A servo motor's encoder has its own bearings and rides on the motor shaft. This part stops its body from turning, without forcing those bearings when the shaft runs out.
- On the motor: two M3 threads, opposite each other, 36 from the axis.
- On the encoder: two M3 threads, opposite each other, 23.7 from the axis and 8° round from the first pair, on pads 6.5 across.
- Stiffness about the axis at least 1,500 Nm/rad; sideways at most 250 N/mm in any direction.
- The encoder's hub, 16 across, turns in the middle.
- Room 90 across.
- 10,000 a year.

Soft sideways but stiff in rotation calls for slender leaves pulled along their length. I blank the whole part from 0.5 mm spring strip, stainless 301, in one stroke, so there are no joints to work loose.

A stiff ring, 34 outside and 20 inside, clears the hub by 2. Two leaves, about 40 long, run from it to the motor's screws. Two more, square to them and about 22 long, run to the encoder's. Each is 2.5 wide. Each pair bends one way, so together they let the body follow the shaft in any direction. Turning the body would have to stretch or squash the leaves, which they resist.

I estimate 40 and 190 N/mm sideways and 2,000 Nm/rad in rotation, to be tested. Inside corners have R1 against fatigue, and the screw holes are 3.4.

The model, in CadQuery:

```python
"""Torque support."""

import math
import cadquery as cq

POST_PCD = 72
POST_ANGLE = 90
SUPPORT_T, SUPPORT_D, SUPPORT_BORE, M3_CLEAR = 0.5, 34, 20, 3.4
LEAF_W, LEAF_OFFSET, LEAF_ROOT, EYE_D, ENCODER_EYE = 2.5, 21, 6.5, 7.5, 11
SUPPORT_REACH = math.sqrt((POST_PCD / 2) ** 2 - LEAF_OFFSET**2)
SUPPORT_TURN = POST_ANGLE - math.degrees(math.atan2(SUPPORT_REACH, LEAF_OFFSET))


def polar(r, degrees):
    return r * math.cos(math.radians(degrees)), r * math.sin(math.radians(degrees))


def turned(points, degrees):
    """Corners (x, y) or (x, y, radius), turned about the origin."""
    c, s = polar(1, degrees)
    return [(x * c - y * s, x * s + y * c, *rest) for x, y, *rest in points]


POSTS = [polar(POST_PCD / 2, POST_ANGLE + 180 * k) for k in range(2)]
ENCODER_SCREWS = turned([(ENCODER_EYE, LEAF_OFFSET), (-ENCODER_EYE, -LEAF_OFFSET)], SUPPORT_TURN)


def support_blank():
    """A stiff middle on two pairs of slender leaves, square to each other: one pair goes to the posts, the other to the encoder.
    Each pair bends across its length, so the encoder follows the shaft every way (under 200 N/mm) and still can't turn (2,000 Nm/rad)."""
    edge, root = LEAF_OFFSET + LEAF_W / 2, LEAF_OFFSET - LEAF_ROOT
    r = SUPPORT_D / 2

    # round middle, squared off at the two leaf roots
    blank = (
        cq.Workplane("XY")
        .moveTo(r, 0)
        .lineTo(r, -r)
        .lineTo(0, -r)
        .threePointArc(polar(r, 225), (-r, 0))
        .lineTo(-r, r)
        .lineTo(0, r)
        .threePointArc(polar(r, 45), (r, 0))
        .close()
        .extrude(SUPPORT_T)
    )

    half = [
        cq.Workplane("XY").moveTo(x0, y0).rect(x1 - x0, y1 - y0, centered=False).extrude(SUPPORT_T)
        for x0, y0, x1, y1 in (
            (root, -edge, edge, -root),
            (edge - LEAF_W, -edge, edge, SUPPORT_REACH),
            (-ENCODER_EYE, -edge, edge, LEAF_W - edge),
        )
    ]
    # each eye's seam lies inside its leaf
    for origin, x_dir in (
        ((LEAF_OFFSET, SUPPORT_REACH, 0), (0, -1, 0)),
        ((-ENCODER_EYE, -LEAF_OFFSET, 0), (1, 0, 0)),
    ):
        plane = cq.Plane(origin=origin, xDir=x_dir, normal=(0, 0, 1))
        half.append(cq.Workplane(plane).circle(EYE_D / 2).extrude(SUPPORT_T))

    for piece in half:
        blank = blank.union(piece).union(piece.rotate((0, 0, 0), (0, 0, 1), 180))

    # every corner but the smooth joints on the middle's circle
    return (
        blank.edges("|Z")
        .filter(lambda e: math.hypot(e.Center().x, e.Center().y) > r + 1)
        .fillet(1)
        .rotate((0, 0, 0), (0, 0, 1), SUPPORT_TURN)
    )


result = (
    support_blank()
    .faces(">Z")
    .workplane(origin=(0, 0, 0))
    .hole(SUPPORT_BORE)
    .pushPoints(POSTS + ENCODER_SCREWS)
    .hole(M3_CLEAR)
)
```
